Background: on a syringe pump this block slides along two rods and moves the plunger. A separate cap closes its side toward the syringe. y is from the syringe's axis, z from the deck.

Requirements:
- Hold two bushes, 8 mm outside and 25 mm long, at y ±17.5, z 16.
- Pass a 6.35 mm lead screw at y 32, z 16, and keep it from bowing away from its nut.
- Guide the half nut, 14 mm along the screw and from z 8.4 to 28, which slides 2 mm in y and reaches out at the rear. Its spring bears at y 23.5.
- Take plunger flanges up to 34 mm across from above, with a 41 mm wide plate behind them.
- Guide that plate's 7.95 mm pin at y 0, z 19.5, and seat its thumbscrew (5 mm shank, 8 mm collar) at z 31.5.
- Carry 156 N from the plate to the nut, which pushes with about 260 N, or an estimated 570 N in a stall.
- Take the cap's seven 2.2 x 9.5 mm tapping screws. The nut pushes on the cap, so they bring its force into this block.

Nearly everything here runs along the rods, so I make a box that is open toward the syringe and formed by one straight core. It is moulded in PA6-GF30, 76.5 x 35 mm and 18.5 mm deep, with 2.5 mm side walls and a 3 mm closed face.

The bushes sit in bosses over the full 18.5 mm. Their seats and the pin's guide are reamed to 8 mm, since they decide how freely the block and the plate slide. The nut's guide is 14.1 mm wide for a 14 mm nut: that 0.1 mm is lost at each reversal, but less might bind. The screw passes a 6.6 mm hole, which backs it 0.13 mm away.

The top has a stepped slot, 46 mm wide where flange and plate go in and narrower toward the thumbscrew. Its sides lean by 3 degrees so that the core can shut off against them without a slide. Ribs stiffen the closed face behind the thumbscrew, because the plunger's whole thrust lands there. Seven small holes take the cap's screws.

The model, in FreeCAD:

```python
"""Pusher. Open toward the syringe, where the cap closes it; x = 0 at its closed face."""

import FreeCAD as App
import Part
from FreeCAD import Vector
from math import copysign, radians, sqrt, tan

ROD_Y = 17.5
ROD_Z = 16
SCREW_Y = 32
DRAFT = 1
WALL = 3
PLATE_T = 2
FLANGE_T = 2
PUSHER_L = 18.5
PUSHER_Y = (-31.5, 45)
PUSHER_Z = (1, 36)
PUSHER_WALL = 2.5
BUSH_D = 8
BACKING_D = 6.6  # this hole keeps the screw from bowing away from the half nut
CORNER_SCREWS = [(-27, 4.8), (-27, 30.5), (40.5, 4.8), (40.5, 31.5)]
INNER_SCREWS = [(0, 7.5), (21, 5.5), (26.5, 31.5)]  # they take the plate's pinch and the nut's thrust
CAP_SCREWS = CORNER_SCREWS + INNER_SCREWS
TOP_SLOT, WINDOW_LEAN = [(23, 11.5), (13, 7.5), (4.5, WALL)], 3  # half width, and where each step begins
KNOB_BORE = (5, 5)
KNOB_Z = 31.5
THUMB_COLLAR = (8, 1)
PLATE_X, PLATE_NUT = PUSHER_L - FLANGE_T - 0.3 - PLATE_T, (7.1, 10)
PLATE_TRAVEL = (WALL + THUMB_COLLAR[1] + PLATE_NUT[1] - PLATE_T - PLATE_X, FLANGE_T + 0.3)
PIN_Z = 19.5
RIB_END = PLATE_X + PLATE_TRAVEL[0] - 0.5
NUT_W = 14
NUT_Z = (-7.6, 12)
NUT_PLAY = 0.1
NUT_WAY = (ROD_Z + NUT_Z[0] - 0.25, ROD_Z + NUT_Z[1] + 0.25)
NUT_SEAT_Y = 23.5
X = Vector(1, 0, 0)


def span(x, u0, u1, v0, v1, radius=0):
    """A rectangle between its edges, across the x axis."""
    def at(u, v):
        return Vector(x, u, v)

    if not radius:
        return Part.makePolygon([at(u0, v0), at(u1, v0), at(u1, v1), at(u0, v1), at(u0, v0)])
    r, k = radius, radius * (1 - sqrt(0.5))
    return Part.Wire([
        Part.LineSegment(at(u0 + r, v0), at(u1 - r, v0)).toShape(),
        Part.Arc(at(u1 - r, v0), at(u1 - k, v0 + k), at(u1, v0 + r)).toShape(),
        Part.LineSegment(at(u1, v0 + r), at(u1, v1 - r)).toShape(),
        Part.Arc(at(u1, v1 - r), at(u1 - k, v1 - k), at(u1 - r, v1)).toShape(),
        Part.LineSegment(at(u1 - r, v1), at(u0 + r, v1)).toShape(),
        Part.Arc(at(u0 + r, v1), at(u0 + k, v1 - k), at(u0, v1 - r)).toShape(),
        Part.LineSegment(at(u0, v1 - r), at(u0, v0 + r)).toShape(),
        Part.Arc(at(u0, v0 + r), at(u0 + k, v0 + k), at(u0 + r, v0)).toShape(),
    ])


def drafted(x, length, taper, u0, u1, v0, v1, radius=0):
    """A block with draft, from its rectangle at x; it narrows along its length if the taper is positive."""
    u0, u1 = sorted((u0, u1))
    v0, v1 = sorted((v0, v1))
    d = abs(length) * tan(radians(taper))
    start = span(x, u0, u1, v0, v1, radius)
    end = span(x + length, u0 + d, u1 - d, v0 + d, v1 - d, radius - d if radius else 0)
    return Part.makeLoft([start, end], True, True)


def cored(d, depth, y, z):
    """A hole with draft, d at its mouth: down from the pusher's mouth."""
    return Part.makeCone(d / 2, d / 2 - depth * tan(radians(DRAFT / 2)), depth, Vector(PUSHER_L, y, z), -X)


def pusher_outline(inset=0):
    """Its edges and corner radius."""
    return (PUSHER_Y[0] + inset, PUSHER_Y[1] - inset, PUSHER_Z[0] + inset, PUSHER_Z[1] - inset, 1 if inset else 1.5)


def pusher_windows():
    """The half nut's way, and the stepped slot in the top for the anti-siphon plate and its nut."""
    windows = drafted(PUSHER_L, -NUT_W - NUT_PLAY, DRAFT / 2, NUT_SEAT_Y, PUSHER_Y[1] + 2, *NUT_WAY)
    lead_in = drafted(PUSHER_L - NUT_W - 0.4, NUT_W + 0.4, -WINDOW_LEAN, PUSHER_Y[1] - 0.6, PUSHER_Y[1] + 2, *NUT_WAY)
    windows = windows.fuse(lead_in).removeSplitter()
    for half, start in TOP_SLOT:
        slot = drafted(start, PUSHER_L - start, -WINDOW_LEAN, -half, half, PUSHER_Z[1] - 3.5, PUSHER_Z[1] + 1)
        windows = windows.fuse(slot).removeSplitter()
    return windows


room, (nut_z0, nut_z1) = PUSHER_L - WALL, NUT_WAY
y0, y1, z0, z1 = PUSHER_Y[0] + 1.5, PUSHER_Y[1] - 1.5, PUSHER_Z[0] + 1.5, PUSHER_Z[1] - 1.5

pusher = drafted(PUSHER_L, -PUSHER_L, DRAFT, *pusher_outline())
pusher = pusher.makeFillet(1, [e for e in pusher.Edges if abs(e.CenterOfMass.x) < 0.001])
pusher = pusher.cut(drafted(PUSHER_L, -room, DRAFT, *pusher_outline(PUSHER_WALL)))

guide = (NUT_SEAT_Y - 1.8, y1, nut_z0 - 1.8, nut_z1 + 1.8)  # guide, ribs and bosses
ribs = [(y - 0.9, y + 0.9, z0, ROD_Z) for y in (-ROD_Y, INNER_SCREWS[1][0])] + [(-0.9, 0.9, z0, INNER_SCREWS[0][1])] + [(y0, -ROD_Y, ROD_Z - 0.9, ROD_Z + 0.9)]
corners = [(y - copysign(2.4, y), y0 if y < 0 else y1, z + copysign(2.6, ROD_Z - z), z0 if z < ROD_Z else z1) for y, z in CORNER_SCREWS]
for edges in (guide, *ribs, *corners, (INNER_SCREWS[2][0] - 2.4, INNER_SCREWS[2][0] + 2.4, nut_z1 + 1, z1)):
    pusher = pusher.fuse(drafted(PUSHER_L, -room, -DRAFT / 2, *edges)).removeSplitter()
for edges in ((y0, guide[0] + 1, KNOB_Z - 7, KNOB_Z - 5), (-7, -5, KNOB_Z - 6, z1), (5, 7, KNOB_Z - 6, z1)):  # behind the plate's screw, which takes the thrust
    pusher = pusher.fuse(drafted(WALL, RIB_END - WALL, DRAFT / 2, *edges)).removeSplitter()

bosses = [Part.makeCone(BUSH_D / 2 + 2.1, BUSH_D / 2 + 2, RIB_END - WALL, Vector(WALL, 0, PIN_Z), X)]
for y in (-ROD_Y, ROD_Y):
    bosses.append(Part.makeCone(BUSH_D / 2 + 1.95, BUSH_D / 2 + 1.8, room, Vector(WALL, y, ROD_Z), X))
for y, z in INNER_SCREWS[:2]:
    bosses.append(Part.makeCone(2.55, 2.4, room, Vector(WALL, y, z), X))
for boss in bosses:
    pusher = pusher.fuse(boss).removeSplitter()

pusher = pusher.cut(pusher_windows()).removeSplitter()
for edges in ((nut_z0 + 0.9, ROD_Z + 5.5), (ROD_Z + 7.2, nut_z1 - 0.9)):
    pusher = pusher.cut(drafted(PUSHER_L, -room, DRAFT / 2, NUT_SEAT_Y + 0.5, PUSHER_Y[1] - PUSHER_WALL, *edges))

holes = [(BUSH_D / 2, -ROD_Y, ROD_Z), (BUSH_D / 2, ROD_Y, ROD_Z), (BUSH_D / 2, 0, PIN_Z)]
holes += [(BACKING_D / 2, SCREW_Y, ROD_Z), (KNOB_BORE[0] / 2 + 0.25, 0, KNOB_Z)]
for radius, y, z in holes:
    pusher = pusher.cut(Part.makeCylinder(radius, PUSHER_L + 2, Vector(-1, y, z), X))
for y, z in CAP_SCREWS:
    pusher = pusher.cut(cored(1.9, room - 2, y, z))

result = pusher.removeSplitter()
Part.show(result)
```
